- Folding arm that carries one rotor and its motor on a small drone; 200,000 a year.
- Datum: x outward from the fold pivot, y left, z up from the joint with the underside cover.
- Pivot bearings: 6.5 mm bores, below z 1.0 and above z 6.5. Two 0.8 mm motor leads pass through the pivot, plug already fitted.
- Fold 105°. Open stop: left side, x 5.3 to 10.3. Folded stop: right side, x 12.
- Sprung finger, nose radius 1.05 mm, centred 7.3 mm from the pivot: at 158.5° from the arm when open, 263.5° when folded. It must hold both ends.
- Rotor axis: x 73, y 3. Upper bush: 3.0 mm body, z 9.5 to 11.5. Propeller boss, 4.2 mm across, reaches down to z 12.8; its bar to z 15.2.
- Motor: 7 x 20 mm, axis at z 3.8, front face 9 mm inboard of the rotor; it needs cooling air.
- Gears: on the rotor axis a crown gear, 15.2 mm across, z 2.6 to 9.0 with its hub; on the motor a pinion, 3.9 mm across.
- Cover screws, 1.4 mm, from the rotor axis: (-9.8, ±6.4), (-45, 0), (10.1, 0).
- Blade guard: fits the pod's nose, on two tiers that reach 12.2 mm from the rotor axis up to z 4.4 and 10.4 mm up to z 8.8, with a 3.4 mm notch in the lower one and two 2.5 mm lugs, 32° to each side, on the upper.
- Lift 0.46 N, plus crashes.

Motor, gears and leads all go in from below, so the arm is an open-bottomed trough, moulded in ABS with 0.9 mm walls. The beam is 10.8 mm wide and 8.6 mm high, which leaves 0.4 mm between the motor and the roof. Two ribs cradle the can, and six vents lie above it.

The pivot is a hollow 6.4 mm tube. A 1 mm slot through root and pivot lets the leads in sideways, because their plug wouldn't pass the bore. Webs in the root lead the force of both stops into the pivot, which the slot has weakened.

A raised land of 7.2 mm radius lifts the finger by 0.95 mm. The finger rests on a ramp at each end of it and so pushes the arm onto its stop.

The pod's roof is dished to z 12.4, which leaves 0.4 mm under the propeller's boss. Its nose has a notch and two upright lugs.

CAD program (CadQuery, mm):

```python
"""Front right arm."""

import math
import cadquery as cq

WALL, HEAVY_WALL = 0.9, 1.05  # the heavier one where the melt has far to run
DRAFT, RIB_DRAFT, SHUT_OFF = 1.0, 0.6, 3.0  # the last on the sides of the leads' way through a root web
CORNER_R, FOOT_R = 0.5, 0.3  # inside corners of the ABS pieces: between walls, and at the feet of bosses and ribs
SCREW_L = 4.0
PILOT_D = 1.1
PILOT_L = 4.2
BOSS_D = 3.2
FRONT = dict(heading=21.5, length=73.0, offset=3.0, fold=105, stop=10.3)
POD = (FRONT["length"], FRONT["offset"], 0)
ARM_W, ARM_H, ARM_EDGE_Z, ARM_BEVEL, ARM_FLARE = 10.8, 8.6, 6.5, 1.4, (11.5, 4.0, 7.9)
ROOT_R, ROOT_H = 6.2, 6.3
ROOT_ROOF = ROOT_H - 1.04 * WALL
CREASE_U, CREASE_ANGLE, RAMP_L = 18.5, 45.0, 3.6
PIVOT_D = 6.4
PIVOT_BORE = (3.2, 4.3)
PIVOT_ENDS = (-1.1, 10.3)
LAY_IN_W, LAY_IN_ANGLE = 1.0, 283  # a slot through root and pivot, by which the motor's leads go in with their plug on
WEB_T, CHORD_T, WEB_Z, LEAD_Z, LEAD_WAY = 1.4, 1.8, 1.25, 1.6, 1.9  # webs in the root, over the lower ring; the way of the leads under them
FINGER_X = 7.3
FINGER_NOSE_R = 1.05
CAM_R, CAM_H, DETENT_PRELOAD = 7.2, 2.9, 0.4  # the finger is drawn this far into the cam, and holds the arm on its stop
STOP_U = 12.0
POD_R, POD_H, POD_RIM, POD_DISH = 9.0, 13.5, 1.2, 1.1
CRESCENT = [(12.2, 4.4), (10.4, 8.8)]  # two tiers for a blade guard: reach, height
GUARD_LUG, GUARD_LUG_ANGLE = (2.5, 11.0), 32  # width and reach of the two lugs on the upper tier
NOSE_NOTCH, NOSE_SCREW_U = (3.4, 0.5, 2.4), 10.1
EAR_U, EAR_V, EAR_D, EAR_H = 9.8, 6.4, 3.1, 5.6
ARM_VENTS, ARM_VENT_V, ARM_VENT_W = ((12.4, 3.3), (17.5, 4.3), (23.4, 4.3)), 2.1, 1.6  # from the rotor axis, length
COVER_T = 0.9
COVER_SCREW_U = 45.0
MOTOR_D = 7.0
MOTOR_L = 20.0
MOTOR_U, MOTOR_Z, CRADLE_U = 9.0, 3.8, (9.6, 27.0)
PAD_U = 12.2
PINION_TIP_R = 1.96
SHAFT_D = 1.5
KNURL_PRESS = 0.02
BUSH_D = 3.0
BUSH_L = 2.0
BUSH_Z = (2.0, 9.5)


def tan(angle):
    return math.tan(math.radians(angle))


def polar(radius, angle):
    return radius * math.cos(math.radians(angle)), radius * math.sin(math.radians(angle))


def oblong(x0, x1, y0, y1):
    return [(x0, y0), (x1, y0), (x1, y1), (x0, y1)]


def inset(points, by):
    """An anticlockwise outline with its edges moved inward."""
    lines = []
    for a, b in zip(points, [*points[1:], points[0]]):
        length = math.dist(a, b)
        nx, ny = (a[1] - b[1]) / length, (b[0] - a[0]) / length
        lines.append((nx, ny, nx * a[0] + ny * a[1] + by))
    return [((c * e - f * b) / (a * e - d * b), (a * f - d * c) / (a * e - d * b))
            for (a, b, c), (d, e, f) in zip([lines[-1], *lines], lines)]


def rounded(points, radii=None):
    """A closed outline with rounded corners."""
    radii = radii or [0] * len(points)
    bends, edges = [], []
    for a, b, c, radius in zip([points[-1], *points], points, [*points[1:], points[0]], radii):
        corner = cq.Vector(*b)
        if not radius:
            bends.append([corner])
            continue
        back, ahead = (cq.Vector(*a) - corner).normalized(), (cq.Vector(*c) - corner).normalized()
        half = back.getAngle(ahead) / 2
        run, middle = radius / math.tan(half), (back + ahead).normalized() * (radius * (1 / math.sin(half) - 1))
        bends.append([corner + back * run, corner + middle, corner + ahead * run])
    for this, following in zip(bends, [*bends[1:], bends[0]]):
        if len(this) == 3:
            edges.append(cq.Edge.makeThreePointArc(*this))
        edges.append(cq.Edge.makeLine(this[-1], following[0]))
    return cq.Wire.assembleEdges(edges)


def drawn(plane, outline):
    """A workplane with an outline drawn on it, ready to extrude or revolve."""
    return cq.Workplane(plane).add(outline.moved(cq.Location(plane))).toPending()


def group(parts):
    """Several solids on one stack."""
    return cq.Workplane().newObject([solid for part in parts for solid in part.solids().vals()])


def stack(*levels):
    """A solid ruled through (outline, z) levels."""
    wires = [outline.moved(cq.Location(cq.Vector(0, 0, z))) for outline, z in levels]
    return cq.Workplane(obj=cq.Solid.makeLoft(wires, True))


def prism(points, z0, z1, draft=DRAFT, radii=None):
    """An outline raised from z0 to z1, narrowing by the draft (widening if that is negative)."""
    return stack((rounded(points, radii), z0), (rounded(inset(points, abs(z1 - z0) * tan(draft)), radii), z1))


def post(x, y, d, z0, z1, draft=RIB_DRAFT):
    """A round boss or core pin of diameter d at z0, which narrows toward z1."""
    height, foot = abs(z1 - z0), cq.Vector(x, y, min(z0, z1))
    if not draft:
        return cq.Workplane(obj=cq.Solid.makeCylinder(d / 2, height, foot))
    lower, upper = d / 2, d / 2 - height * tan(draft)
    if z1 < z0:
        lower, upper = upper, lower
    return cq.Workplane(obj=cq.Solid.makeCone(lower, upper, height, foot))


def rib(a, b, tip_z, root_z, thickness=WALL):
    """A rib from a to b, of that thickness at its tip and thicker toward its root."""
    half = thickness / 2 / math.dist(a, b)
    x, y = (a[1] - b[1]) * half, (b[0] - a[0]) * half
    plan = [(a[0] - x, a[1] - y), (b[0] - x, b[1] - y), (b[0] + x, b[1] + y), (a[0] + x, a[1] + y)]
    return prism(plan, tip_z, root_z, -RIB_DRAFT)


def corners(body, way=1, least=20):
    """The edges at which a solid has an outer corner of some degrees; with way -1, an inner one. A room's outer corners are its moulding's inner ones."""
    shape, found = body.val(), []
    for edge in shape.Edges():
        faces = edge.ancestors(shape, "Face").Faces()
        if len(faces) != 2:
            continue
        middle = edge.positionAt(0.5)
        a, b = [face.normalAt(middle) for face in faces]
        # A small step along one normal and against the other stays in the material only at an inner corner
        if math.degrees(a.getAngle(b)) > least and shape.isInside(middle + (a - b) * 0.005) == (way < 0):
            found.append(edge)
    return found


def eased(room, mouth_z, radius=CORNER_R):
    """A room with its corners rounded, but for the rim of its mouth at that level."""
    if not radius:
        return room
    return room.newObject([edge for edge in corners(room) if abs(edge.positionAt(0.5).z - mouth_z) > 0.01]).fillet(radius)


def feet(room, features, least=1.5):
    """The corners, of some length, in which bosses or ribs meet the walls of a room."""
    own, found = [edge.positionAt(0.5) for edge in features.edges().vals()], []
    for edge in corners(room):
        middle = edge.positionAt(0.5)
        point = cq.Vertex.makeVertex(*middle.toTuple())
        if (edge.Length() > least and any(feature.distance(point) < 0.001 for feature in features.vals())
                and all((middle - other).Length > 0.01 for other in own)):
            found.append(edge)
    return found


def footed(feature, roof_z):
    """A boss or rib with a rounded foot, on a patch of the flat roof it hangs from."""
    box, more = feature.val().BoundingBox(), 1.6 * FOOT_R
    patch = (cq.Workplane(origin=((box.xmin + box.xmax) / 2, (box.ymin + box.ymax) / 2, roof_z))
             .rect(box.xmax - box.xmin + 2 * more, box.ymax - box.ymin + 2 * more).extrude(0.5))
    joined = feature.union(patch)
    return joined.newObject([edge for edge in corners(joined, -1) if abs(edge.positionAt(0.5).z - roof_z) < 0.01]).fillet(FOOT_R)


def turned(points, angle):
    c, s = polar(1, angle)
    return [(x * c - y * s, x * s + y * c) for x, y in points]


def beam_outline(by):
    """The beam in plan, from the root's flare to the pod's."""
    length, middle = FRONT["length"], FRONT["offset"]
    outer, inner, (start, end, half) = middle + ARM_W / 2, middle - ARM_W / 2, ARM_FLARE
    points = [(-4.2, 4.2), (-3, -3), (3.6, -4.8), (10, inner), (length - start, inner), (length - end, middle - half),
              (length - end, middle + half), (length - start, outer), (1.5, outer)]
    return rounded(inset(points, by), [0, 0, 0, 4, 22, 0, 0, 22, 3])


def crescent(reach, by):
    """A tier of the pod's nose in plan, about the rotor axis."""
    return rounded(inset([(-1, -8.6), (reach, -7.9), (reach, 7.9), (-1, 8.6)], by), [0, 7.9 - by, 7.9 - by, 0])


def arm_solids(wall):
    """Beam, root and the two tiers of the pod's nose, each less a wall."""
    foot = -wall
    levels = [(foot, foot * tan(DRAFT)), (ARM_EDGE_Z - wall * 0.3, ARM_EDGE_Z * tan(DRAFT)), (ARM_H - wall, ARM_BEVEL - wall * 0.4)]
    ramp = rounded([(-40, ROOT_H), (0, ROOT_H), (RAMP_L, ARM_H + 0.1), (RAMP_L + 10, ARM_H + 0.1), (RAMP_L + 10, 12), (-40, 12)], [0, 0, 7, 0, 0, 0])
    above = (drawn(cq.Plane.named("YZ", (-30, 0, 0)), ramp).extrude(60)
             .rotate((0, 0, 0), (0, 0, 1), -CREASE_ANGLE)
             .translate((CREASE_U + wall / 2, FRONT["offset"], -wall * 1.04)))
    beam = stack(*[(beam_outline(by + wall), z) for z, by in levels]).cut(above)
    tiers = [stack((crescent(reach, wall), foot), (crescent(reach, wall + high * tan(2)), high - wall)).translate(POD)
             for reach, high in CRESCENT]
    return [beam, post(0, 0, 2 * (ROOT_R - wall), foot, ROOT_H - wall * 1.04, DRAFT), *tiers]


def arm_body(wall=0.0, radius=0.0):
    """An arm as one solid; with a wall, the room inside it, whose roofs are rounded by the radius."""
    drum = post(0, 0, 2 * (POD_R - wall), -wall, POD_H - POD_DISH - wall, DRAFT) if wall else pod_drum()
    body, *others = [eased(solid, -wall, radius) for solid in (*arm_solids(wall), drum.translate(POD))]
    for other in others:
        body = body.union(other)
    return body


def pod_drum():
    """The gear pod, with a rounded rim and a dished roof."""
    top_r, floor = POD_R - POD_H * tan(DRAFT), POD_H - POD_DISH
    profile = [(0, 0), (POD_R, 0), (top_r, POD_H), (top_r - POD_RIM - 0.2, POD_H), (top_r - POD_RIM - 0.8, floor), (0, floor)]
    return drawn(cq.Plane.named("XZ"), rounded(profile, [0, 0, 1.0, 0.4, 0.4, 0])).revolve(360, (0, 0, 0), (0, 1, 0))


def detent_cam():
    """A raised land on the root. The finger's nose rests against one of its two ramps at each end of the fold."""
    first, touch = 180 - FRONT["heading"], FINGER_X + DETENT_PRELOAD - FINGER_NOSE_R * math.sqrt(2)
    ramp = [(ROOT_R - 0.3, ROOT_R - 0.3 - touch), (CAM_R - 0.05, CAM_R - 0.05 - touch)]
    a, b = turned(ramp, first)
    d, c = turned([(r, -t) for r, t in ramp], first + FRONT["fold"])
    middle = first + FRONT["fold"] / 2
    return (cq.Workplane().moveTo(*a).lineTo(*b).threePointArc(polar(CAM_R, middle), c)
            .lineTo(*d).threePointArc(polar(ROOT_R - 0.5, middle), a).close().extrude(CAM_H))


def motor_bed(width, length):
    """The room for a round body along the arm, open downward."""
    half, flare = width / 2, width / 2 + 6 * tan(3)
    return (cq.Workplane("YZ", origin=(-length, 0, 0))
            .moveTo(half, MOTOR_Z).threePointArc((0, MOTOR_Z + half), (-half, MOTOR_Z))
            .lineTo(-flare, MOTOR_Z - 6).lineTo(flare, MOTOR_Z - 6).close().extrude(length))


def arm_vents(z, rows=ARM_VENTS):
    return group([cq.Workplane(origin=(0, 0, z)).pushPoints([(-u, ARM_VENT_V), (-u, -ARM_VENT_V)])
                  .rect(length, ARM_VENT_W).extrude(2).edges("|Z").fillet(0.55) for u, length in rows])


def guard_notch():
    width, depth, floor = NOSE_NOTCH
    reach, top = CRESCENT[0]
    return prism(oblong(reach - depth, reach + 1, -width / 2, width / 2), floor, top + 0.1, -DRAFT)


def guard_lugs():
    """Two upright lugs on the upper tier of the pod's nose."""
    width, reach = GUARD_LUG
    plans = [turned(oblong(POD_R - WALL / 2, reach, -width / 2, width / 2), side * GUARD_LUG_ANGLE) for side in (1, -1)]
    return group([prism(plan, CRESCENT[0][1] - 0.4, CRESCENT[1][1] + 0.3, 2, [0, 0.5, 0.5, 0]) for plan in plans])


def lay_in_slot(end_z):
    """Half of the slot for the motor's leads, from the pivot's waist up or down."""
    return prism(turned(oblong(0, 2 * ROOT_R, -LAY_IN_W / 2, LAY_IN_W / 2), LAY_IN_ANGLE), ROOT_H - 0.5, end_z, -RIB_DRAFT)


def root_webs():
    """Webs that lead the forces of both stops into the pivot."""
    outer, inner, roof = FRONT["offset"] + ARM_W / 2, FRONT["offset"] - ARM_W / 2, ROOT_ROOF + 0.4
    stop, way = (FRONT["stop"] - 1, outer), FRONT["offset"] - 1
    strut = rib((0, 0), stop, 0.1, roof, WEB_T).cut(post(0, 0, PIVOT_D + 3, WEB_Z, -1, -DRAFT))
    tie = rib(stop, (STOP_U, inner), 0.1, roof, WEB_T).cut(
        prism(oblong(0, 20, way - LEAD_WAY / 2, way + LEAD_WAY / 2), LEAD_Z - 0.3, -1, -SHUT_OFF))
    chord = rib((PIVOT_D / 2, -ROOT_R), (PIVOT_D / 2, PIVOT_D / 2 * outer / stop[0] - 0.4), WEB_Z, roof, CHORD_T)  # bridges the notch in the slotted pivot
    pivot = post(0, 0, PIVOT_D + 0.11, ROOT_H - 0.5, PIVOT_ENDS[0] + 0.3, 0.55)
    return [footed(web, ROOT_ROOF) for web in (pivot, strut, tie, chord, rib((0, 0), polar(ROOT_R, 215), WEB_Z, roof))]


def arm_room():
    """The room inside the arm, less its ribs, bosses and webs."""
    roof = ARM_H + 1

    def across(u, tip_z, thickness=WALL):
        return rib((-u, -9), (-u, 9), tip_z, roof, thickness)

    ribs = [across(u, MOTOR_Z - 0.8, HEAVY_WALL + 0.4 * (u < PAD_U)).cut(motor_bed(MOTOR_D, 40)) for u in CRADLE_U]
    ribs += [across(MOTOR_U + MOTOR_L + 0.55, MOTOR_Z + 1.8), post(0, 0, BUSH_D + 2 * WALL, BUSH_Z[1], POD_H, -DRAFT)]
    ribs = group(ribs).translate(POD)
    room = arm_body(WALL, CORNER_R).cut(ribs)
    room = room.newObject(feet(room, ribs)).fillet(FOOT_R)

    fittings = [across(MOTOR_U - 0.53, 1.4).cut(motor_bed(2 * PINION_TIP_R + 0.6, 40)),
                post(NOSE_SCREW_U, 0, BOSS_D + 0.4, 0, roof, -RIB_DRAFT)]
    fittings += [rib((-EAR_U, side * 4.9), (-EAR_U, side * 9), 0, roof, 2.8) for side in (1, -1)]
    boss = post(-COVER_SCREW_U, 0, BOSS_D, 0, roof, -RIB_DRAFT).cut(post(-COVER_SCREW_U, 0, PILOT_D + 0.06, -1, 6, 0.55))
    fittings += [footed(boss, ARM_H - WALL)]
    for fitting in [*(fitting.translate(POD) for fitting in fittings), *root_webs()]:
        room = room.cut(fitting)
    return room


def build_arm():
    """An arm whose beam lies to the left of its pivot."""
    low, high = PIVOT_ENDS
    ears = group([post(-EAR_U, side * EAR_V, EAR_D, 0, EAR_H, 2) for side in (1, -1)])
    body = arm_body().union(ears.translate(POD))
    body = body.union(group([detent_cam(), guard_lugs().translate(POD)]))
    body = body.cut(arm_room())

    # Hollow pivot, notched and slotted for the motor leads
    body = body.union(group([
        post(0, 0, PIVOT_D + 0.11, ROOT_H - 0.5, low + 0.3, 0.55), post(0, 0, PIVOT_D - 0.03, low + 0.3, low, 45),
        post(0, 0, PIVOT_D + 0.01, ROOT_H - 0.5, high - 0.3, 0.55), post(0, 0, PIVOT_D - 0.08, high - 0.3, high, 45)]))
    body = body.cut(group([
        post(0, 0, PIVOT_BORE[0], ROOT_H - 0.5, low - 1, -0.55), post(0, 0, PIVOT_BORE[1], ROOT_H - 0.5, high + 1, -0.55),
        prism(oblong(0, (PIVOT_D + CHORD_T) / 2 + 0.1, -LEAD_WAY / 2, LEAD_WAY / 2), LEAD_Z + 0.6, low - 1, -DRAFT)]))
    body = body.cut(group([lay_in_slot(low - 1), lay_in_slot(high + 1)]))

    holes = [post(-EAR_U, side * EAR_V, PILOT_D + 0.06, -1, PILOT_L, 0.55) for side in (1, -1)]
    holes += [post(0, 0, BUSH_D - KNURL_PRESS, BUSH_Z[1] - 1, BUSH_Z[1] + BUSH_L, 0), post(0, 0, SHAFT_D + 0.9, BUSH_Z[1], POD_H, 0)]
    holes += [post(NOSE_SCREW_U, 0, PILOT_D + 0.06, -1, SCREW_L - COVER_T + 0.5, 0.55), guard_notch()]
    body = body.cut(group(holes).translate(POD))
    return body.cut(arm_vents(ARM_H - WALL - 0.4).translate(POD))


result = build_arm()
```
